We need the lower skirt panel round the front of the AGV's base. It closes the chassis against splashes and knocks, and the charging contacts look out through it.

Heights are from the floor, x from the centreline, y forwards from the drive axle. The outer faces follow the lid above: x ±316, corners at (±316, 329) and (±172, 450), rounded 13.5 mm outside. The side skirts end at y 185. M5 threads wait behind the panel at height 140: on both flanks at y 260, and on the front at x ±120.

Three charging contacts, 24 mm across, come through the front at height 105, x −40, 0 and 40. Their block behind it has M5 screws at x ±72. A safety scanner looks out at height 190: stay below 180. Stay 45 mm off the floor. It is wiped daily; 60 a year.

One strip of 1.5 mm brushed stainless 304 wraps the whole front. Laser-cut and bent four times at 12 mm inside radius, it has no seam to trap dirt, and it needs no tool of its own.

It stands from 55 to 175 mm above the floor, which leaves the scanner's view at 190 mm open. Its ends stop at y 186, a 1 mm gap to the side skirts.

The contacts share one window, 114 × 34 mm with 12 mm corners. That leaves 5 mm of air round the 24 mm heads, so the live metal can't touch the skirt. Two 5.5 mm holes beside it take the block's screws. Four more at height 140 meet the threads on the flanks and front. All openings are cut in the flat, before bending.

CAD program (FreeCAD, mm):

```python
"""Lower nose."""

import FreeCAD as App
import Part
from FreeCAD import Vector
from math import radians, tan

SIDES = (-1, 1)
SKIN = 1.5  # sheet thickness
SKIRT_X = 316
SKIRT_Y = 450
SKIRT_Z = 55
FACET_X, CHAMFER, SKIRT_BEND = 172, 40, 12
CORNER_Y = SKIRT_Y - (SKIRT_X - FACET_X) * tan(radians(CHAMFER))
NOSE_Y, SCAN_GAP = 185, (175, 205)  # where the side skirts end; heights of the safety scanner's slot round the front
BRACKET_HOLE = 20
NOSE_BRACKET_Y = 260
NOSE_BRACKET_X = 120
FLOOR_Z = 160
CHARGE_Z = 105
CHARGE_XS = (-40, 0, 40)
CHARGE_SCREW = 72
CLEAR = {3: 3.4, 4: 4.5, 5: 5.5, 6: 6.6, 8: 9, 12: 13.5}


def both(half):
    """The corners of a symmetrical line, from those of its right half."""
    return [*half, *((-x, y) for x, y in reversed(half))]


def bend(sheet, corners, radius):
    """Rounds the upright edges that stand on the given corners."""
    z = (SKIRT_Z + SCAN_GAP[0]) / 2
    middles = [Vector(x, y, z) for x, y in corners]
    edges = [e for e in sheet.Edges if any((e.CenterOfMass - m).Length < 0.01 for m in middles)]
    return sheet.makeFillet(radius, edges)


SKIRT_IN = (SKIRT_X - SKIN, SKIRT_Y - SKIN)
NOSE_PLAN = both([(SKIRT_X, NOSE_Y + 1), (SKIRT_X, CORNER_Y), (FACET_X, SKIRT_Y)])
# the inside face, with its corners on the mitres of the bends
NOSE_INSIDE = both([
    (SKIRT_IN[0], NOSE_Y + 1),
    (SKIRT_IN[0], CORNER_Y - SKIN * tan(radians(90 - CHAMFER) / 2)),
    (FACET_X - SKIN * tan(radians(CHAMFER) / 2), SKIRT_IN[1]),
])


def make_lower_nose():
    points = [Vector(x, y, SKIRT_Z) for x, y in NOSE_PLAN + NOSE_INSIDE[::-1]]
    profile = Part.Face(Part.makePolygon(points + points[:1]))
    nose = profile.extrude(Vector(0, 0, SCAN_GAP[0] - SKIRT_Z))
    nose = bend(nose, NOSE_PLAN[1:-1], SKIRT_BEND + SKIN)
    nose = bend(nose, NOSE_INSIDE[1:-1], SKIRT_BEND)

    # cutters reach 1 mm past the sheet
    radius = CLEAR[5] / 2
    front, depth = SKIRT_IN[1] - 1, SKIN + 2
    cutters = [Part.makeCylinder(radius, 2 * SKIRT_X + 2,
                                 Vector(-SKIRT_X - 1, NOSE_BRACKET_Y, FLOOR_Z - BRACKET_HOLE), Vector(1, 0, 0))]
    for s in SIDES:
        for x, z in ((NOSE_BRACKET_X, FLOOR_Z - BRACKET_HOLE), (CHARGE_SCREW, CHARGE_Z)):
            cutters.append(Part.makeCylinder(radius, depth, Vector(s * x, front, z), Vector(0, 1, 0)))

    width, height = 2 * CHARGE_XS[-1] + 34, 34
    window = Part.makeBox(width, depth, height, Vector(-width / 2, front, CHARGE_Z - height / 2))
    window = window.makeFillet(12, [e for e in window.Edges if e.BoundBox.YLength > 1])
    cutters.append(window)
    return nose.cut(cutters)


result = make_lower_nose()
Part.show(result)
```
